- Carries an eye's tilt servo and the bearing of its eyelid, on the outside of a robot's head.
- Datum: the eye's axis where it leaves the head's side plate; x to the rear, y up, z outward.
- Side plate: M3 threads at x = 19.5, y = -4 and 14. Its window lets the servo through, ears included.
- Micro servo, from behind: ears' outer face at z = 0, M2 ear holes on x = 0 at y = -8.6 and 19.2. Beyond the ears the case, 12.2 × 22.8 mm with its middle at y = 5.3, stands 4.3 mm high; the gear cover, 5.6 mm wide and reaching up to y = 9.4, stands 8.3 mm high. The output's collar is 11.6 mm across; its 14 mm horn turns from z = 10.5 outward.
- Lid bearing: 20 × 27 × 4 mm, inner ring 22.3 mm outside, bonded on, starting at z = 6.5. The lid's ring, 15.5 mm in radius, turns in that same plane; its lug reaches 21 mm and swings 35° each way from upright.
- Load: 0.18 N m servo stall and the light eye.
- Must come off from outside. 10 a year.

Servo and bearing share one axis, so the bearing has to sit round the servo's output. That asks for a true round seat outside and stepped pockets inside, which bent sheet cannot give. I mill it from 6061 flat bar.

- The 6 mm flange stays 0.5 mm below the turning lid ring. A 22 mm shoulder fills that gap and touches only the bearing's inner ring.
- The journal is 19.96 mm across, leaving 0.04 mm for the bond. It ends at z = 9.9, 0.6 mm short of the horn.
- Behind are a 4.6 mm deep pocket for the case, a slot 8.5 mm deep for the gear cover and a 12.4 mm bore for the collar. The slot, 6.4 mm wide, runs up to y = 15.2, so it opens the flange and the shoulder and cuts through the journal's wall up to z = 8.5. The journal's last 1.4 mm stays a whole ring, and the bond loses only 13 of its 194 mm². Keep the bond away from that gap, as the servo lies behind it.
- The servo's M2 threads are 4.2 mm deep, inside the 6 mm flange.
- The flange runs 24 mm to the rear, where two M3 screws are reached from outside.

CAD program (build123d, mm):

```python
"""Right eye outrigger. It carries the eye's tilt servo and the lid's bearing. x runs backward and y upward from the eye's axis; z = 0 lies on the side plate."""

import math
from collections import namedtuple
from build123d import *

M2, M25, M3, M4 = 2, 2.5, 3, 4  # tapped holes
CLEAR = {M2: 2.4, M25: 2.9, M3: 3.4, M4: 4.5}
RIGHT, LEFT = 1, -1  # as the viewer sees them
JOURNAL_D = 19.96
OUTRIGGER_T, SHOULDER_D, SHOULDER_T, JOURNAL_L = 6, 22, 0.5, 3.4
OUTRIGGER = [(-6, -13.5, 2), (6, -13.5, 2), (24, -7.5, 4), (24, 17.5, 4), (6, 23, 2), (-6, 23, 2), (-10.5, 12.5, 2), (-10.5, -7, 2)]
OUTRIGGER_SCREWS, OUTRIGGER_TAP, EAR_PLAY = [(19.5, -4), (19.5, 14)], 4.2, 0.4
COLLAR_BORE = 12.4
CASE_POCKET = 4.6
GEAR_POCKET = 8.5
GEAR_POCKET_SIZE = (18.4, 6.4)
Servo = namedtuple("Servo", "length width ears ear_t holes hole up down near collar collar_h gear spline teeth spline_h screw horn_t horn_top disc circle")
MICRO = Servo(22.8, 12.2, 32.3, 2.5, [(8.6, 0), (-19.2, 0)], 2.1, 6.8, 15.9, 6.1, 11.6, 4, 5.6, 4.8, 21, 3, M2, 2, 15, 14, 10)
UP = (Align.CENTER, Align.CENTER, Align.MIN)


def outline(points, mode=Mode.ADD):
    """A polygon in the open sketch; a third number rounds that corner."""
    corners, runs = [Vector(*p[:2]) for p in points], []
    for k, (corner, point) in enumerate(zip(corners, points)):
        back, on = (corners[k - 1] - corner).normalized(), (corners[(k + 1) % len(corners)] - corner).normalized()
        r, half = (*point, 0)[2], math.acos(max(-1, min(1, back.dot(on)))) / 2
        runs.append([corner + back * (r / math.tan(half)), corner + (back + on).normalized() * (r / math.sin(half) - r), corner + on * (r / math.tan(half))] if r else [corner])
    edges = [Edge.make_three_point_arc(*run) for run in runs if len(run) == 3]
    edges += [Edge.make_line(a[-1], b[0]) for a, b in zip(runs, runs[1:] + runs[:1]) if (a[-1] - b[0]).length > 1e-6]
    face = Face(Wire(edges))
    add(face if face.normal_at().Z > 0 else -face, mode=mode)


def pierce(points, d):
    """Round holes in the open sketch."""
    with Locations(*points):
        Circle(d / 2, mode=Mode.SUBTRACT)


def drill(places, d, depth):
    """Round holes in the open part, each along the z of its place."""
    with Locations(*places):
        Hole(d / 2, depth)


BREAK = 0.3  # lead-in chamfers
side = RIGHT

middle, seat = MICRO.length / 2 - MICRO.near, OUTRIGGER_T + SHOULDER_T
with BuildPart() as outrigger:
    with BuildSketch():
        outline(OUTRIGGER)
        pierce(OUTRIGGER_SCREWS, CLEAR[M3])
    extrude(amount=OUTRIGGER_T)
    Cylinder(SHOULDER_D / 2, seat, align=UP)
    Cylinder(JOURNAL_D / 2, seat + JOURNAL_L, align=UP)
    chamfer(outrigger.edges().group_by(Axis.Z)[-1], BREAK)
    with BuildSketch():  # room for the servo's case, its gear cover and its collar
        with Locations((0, middle)):
            RectangleRounded(MICRO.width + 2 * EAR_PLAY, MICRO.length + 2 * EAR_PLAY, 1.6)
    extrude(amount=CASE_POCKET, mode=Mode.SUBTRACT)
    with BuildSketch():
        with Locations((0, GEAR_POCKET_SIZE[0] / 2 - GEAR_POCKET_SIZE[1] / 2)):
            SlotOverall(*GEAR_POCKET_SIZE, rotation=90)
    extrude(amount=GEAR_POCKET, mode=Mode.SUBTRACT)
    Hole(COLLAR_BORE / 2)
    drill([Pos(0, -x) for x, _ in MICRO.holes], M2, OUTRIGGER_TAP)
    if side == LEFT:
        mirror(about=Plane.YZ, mode=Mode.REPLACE)

result = outrigger.part
```
